- Output shaft of a forklift's wheel drive: takes torque from a planetary carrier and carries the wheel.
- Datum: the face on which the wheel disc sits; distances run inboard.
- Wheel: 100.2 mm pilot bore, 10 mm disc, five M16 bolts on a 150 mm circle. The tyre's middle lies at 54 mm.
- Two 30210 taper roller bearings, 50 mm bore: outer cone from 36 to 56 mm, inner from 104 to 124 mm. A KM9 nut with locking insert, M45 × 1.5, sets them from the inner end.
- Lip seal for a 70 mm shaft, at 23 to 33 mm.
- Carrier: involute spline, module 1, 40 teeth, 20°, from 140 to 175 mm.
- A wheel encoder is held by an M8 screw in the outer end.
- Load: 28 kN on the tyre; 890 Nm, 2,000 Nm at peak. The bearings run in oil.
- 600 a year.

Everything sits on one axis, so the shaft is turned from 42CrMo4 in steps that fall toward the inner end. Seal, bearings, nut and carrier all go on from there.

- The 188 mm flange is 20 mm thick and threaded for the wheel bolts. A 100 mm pilot centres the wheel.
- The 70 mm seal land is larger than the 50 mm bearing seats, so these slide through the seal without scraping its lip. A short 62 mm shoulder between them stops the outer cone.
- The tyre's middle falls within the outer bearing's width, which keeps the bending from its upright load small.
- The hobbed spline is 26 mm long. Behind it the shaft is 37.4 mm, just under the tooth roots, so the hob runs out freely. This neck is the weakest place in torsion: 16 × 2,000 Nm / (π × 37.4³) = 195 MPa at peak torque, 87 MPa at rated torque.

The part in build123d (millimetres):

```python
"""Hub shaft. z runs outboard along its axis, and the wheel disc sits on the face at z = 198: a distance in the brief is 198 - z."""

import math
from functools import cache
from build123d import *

def polar(radius, degrees, centre=(0, 0)):
    return centre[0] + radius * math.cos(math.radians(degrees)), centre[1] + radius * math.sin(math.radians(degrees))


def ring_of(count, diameter, first=0, centre=(0, 0)):
    return [polar(diameter / 2, first + 360 * k / count, centre) for k in range(count)]


EDGE = 0.5
PRESSURE_ANGLE = math.radians(20)
SPLINE_MODULE = 1
SPLINE_PLAY = 0.1
PITCH = {3: 0.5, 4: 0.7, 5: 0.8, 6: 1, 8: 1.25, 10: 1.5, 12: 1.75, 16: 2, 20: 2.5, 24: 3}
BEARING_30210 = (50, 90, 21.75, 20, 17)
HUB_SPLINE = 40
OUTER_CUP_Z = 140
HOUSING_END = 175
HUB_FACE_Z = 198
OUTER_CONE_Z = OUTER_CUP_Z + BEARING_30210[2]
HUB_SPLINE_Z = (23, 49)
HUB_SHAFT = (HUB_SPLINE_Z[0], (SPLINE_MODULE * (HUB_SPLINE + 2), HUB_SPLINE_Z[1]), (37.4, 61), (45, 72), (42.5, 76), (50, OUTER_CONE_Z), (62, 164), (70, 178), (188, HUB_FACE_Z), (100, 210))
WHEEL_BOLTS = ring_of(5, 150)
WAY = {"x": Vector(1, 0, 0), "y": Vector(0, 1, 0), "z": Vector(0, 0, 1)}
CUT = Mode.SUBTRACT


def spot(axis, at, u, v):
    """A point on the plane square to that axis: u and v are the other two coordinates, in the order x, y, z."""
    return Vector({"x": (at, u, v), "y": (u, at, v), "z": (u, v, at)}[axis])


def centre_line(corners, closed=False):
    """Lines and tangent arcs through corners (x, y, z, radius)."""
    points, runs, edges = [Vector(c[:3]) for c in corners], [], []
    for k, (corner, p) in enumerate(zip(corners, points)):
        if len(corner) < 4 or not corner[3]:
            runs.append([p])
            continue
        back, on = (points[k - 1] - p).normalized(), (points[(k + 1) % len(points)] - p).normalized()
        half, r = math.acos(back.dot(on)) / 2, corner[3]
        runs.append([p + back * (r / math.tan(half)), p + (back + on).normalized() * (r / math.sin(half) - r), p + on * (r / math.tan(half))])
    for k, run in enumerate(runs):
        following = runs[(k + 1) % len(runs)][0]
        if len(run) == 3:
            edges.append(Edge.make_three_point_arc(*run))
        if (closed or k < len(runs) - 1) and (following - run[-1]).length > 1e-6:
            edges.append(Edge.make_line(run[-1], following))
    return Wire(edges)


def sketch(axis, at, corners):
    """A closed outline of corners (u, v, radius) on the plane square to that axis."""
    with BuildSketch({"x": Plane.YZ.offset(at), "y": Plane.XZ.offset(-at), "z": Plane.XY.offset(at)}[axis], mode=Mode.PRIVATE) as outline:
        make_face(centre_line([(c[0], c[1], 0, *c[2:]) for c in corners], closed=True).edges())
    return outline.sketch


def seats(axis, at, centres, way=1):
    """Places whose z points along the axis (way -1: against it)."""
    return [Location(Plane(spot(axis, at, *c), WAY["y" if axis == "x" else "x"], WAY[axis] * way)) for c in centres]


def boss(axis, start, end, diameter, centres=((0, 0),), mode=Mode.ADD):
    with Locations(*seats(axis, (start + end) / 2, centres)):
        Cylinder(diameter / 2, abs(end - start), mode=mode)


def drill(axis, start, end, diameter, centres=((0, 0),)):
    boss(axis, start, end, diameter, centres, CUT)


def tap(axis, face, depth, size, centres=((0, 0),)):
    """Blind tapped holes, drilled three pitches deeper; a negative depth goes against the axis."""
    core, deep = round(size - PITCH[size] + 0.01, 1) / 2, abs(depth) + 3 * PITCH[size]
    hole = Solid.revolve(sketch("y", 0, [(0, 0), (size / 2, 0), (size / 2, abs(depth)), (core, abs(depth)), (core, deep), (0, deep + 0.6 * core)]).face(), 360, Axis.Z)
    with Locations(*seats(axis, face, centres, math.copysign(1, depth))):
        add(hole, mode=CUT)


def contour(steps, bore=False, edge=EDGE):
    """The (radius, z) line of steps (start, (diameter, end), ...), with lead-in chamfers; grooves keep square edges."""
    sign, line = -1 if bore else 1, []
    radii, ends = [-sign * 1e3, *(d / 2 for d, _ in steps[1:]), -sign * 1e3], [steps[0], *(z for _, z in steps[1:])]
    groove = lambda k: 0 < k < len(radii) - 1 and sign * radii[k] < min(sign * radii[k - 1], sign * radii[k + 1])
    for k in range(1, len(radii) - 1):
        r, proud = radii[k], [sign * (radii[k] - radii[j]) > edge and not groove(j) for j in (k - 1, k + 1)]
        line += [(r - sign * edge, ends[k - 1]), (r, ends[k - 1] + edge)] if proud[0] else [(r, ends[k - 1])]
        line += [(r, ends[k] - edge), (r - sign * edge, ends[k])] if proud[1] else [(r, ends[k])]
    return line


def spin(corners, mode=Mode.ADD):
    revolve(sketch("y", 0, corners), Axis.Z, mode=mode)


def turned(outside, bore=None, edge=EDGE):
    inner = contour(bore, True, edge) if bore else [(0, outside[0]), (0, outside[-1][1])]
    spin([*contour(outside, False, edge), *inner[::-1]])


def gap_angle(module, count, backlash, radius):
    """Half the angle between two involute teeth at that radius."""
    pitch, involute = module * count / 2, lambda a: math.tan(a) - a
    return math.degrees(math.pi / 2 / count + backlash / 2 / pitch - involute(PRESSURE_ANGLE) + involute(math.acos(min(pitch * math.cos(PRESSURE_ANGLE) / radius, 1))))


def spline(count, zs):
    teeth(SPLINE_MODULE, count, zs, SPLINE_PLAY)


def teeth(module, count, zs, backlash):
    """Cuts the gaps of an involute gear, with a tooth on +x."""
    pitch, half_gap = module * count / 2, lambda r: gap_angle(module, count, backlash, r)
    base, root, tip = pitch * math.cos(PRESSURE_ANGLE), pitch - 1.25 * module, pitch + module + 0.2
    low, middle = max(base, root), 180 / count
    with BuildSketch(Plane.XY.offset(zs[0]), mode=Mode.PRIVATE) as gap:
        with BuildLine():
            for side in (-1, 1):
                ThreePointArc(*(polar(r, middle + side * half_gap(r)) for r in (low, (low + tip) / 2, tip)))
                if low > root:
                    Line(*(polar(r, middle + side * half_gap(r)) for r in (root, low)))
            for r in (root, tip):
                Line(polar(r, middle - half_gap(r)), polar(r, middle + half_gap(r))) if r == root else ThreePointArc(*(polar(r, middle + side * half_gap(r)) for side in (-1, 0, 1)))
        make_face()
    extrude([gap.sketch.face().rotate(Axis.Z, 360 * k / count) for k in range(count)], zs[1] - zs[0], dir=WAY["z"], mode=CUT)


@cache
def make_hub_shaft():
    with BuildPart() as shaft:
        turned(HUB_SHAFT)
        spline(HUB_SPLINE, HUB_SPLINE_Z)
        drill("z", HOUSING_END, HUB_FACE_Z, 16, WHEEL_BOLTS)
        tap("z", HUB_SHAFT[-1][1], -14, 8)
    return shaft.part


result = make_hub_shaft()
```
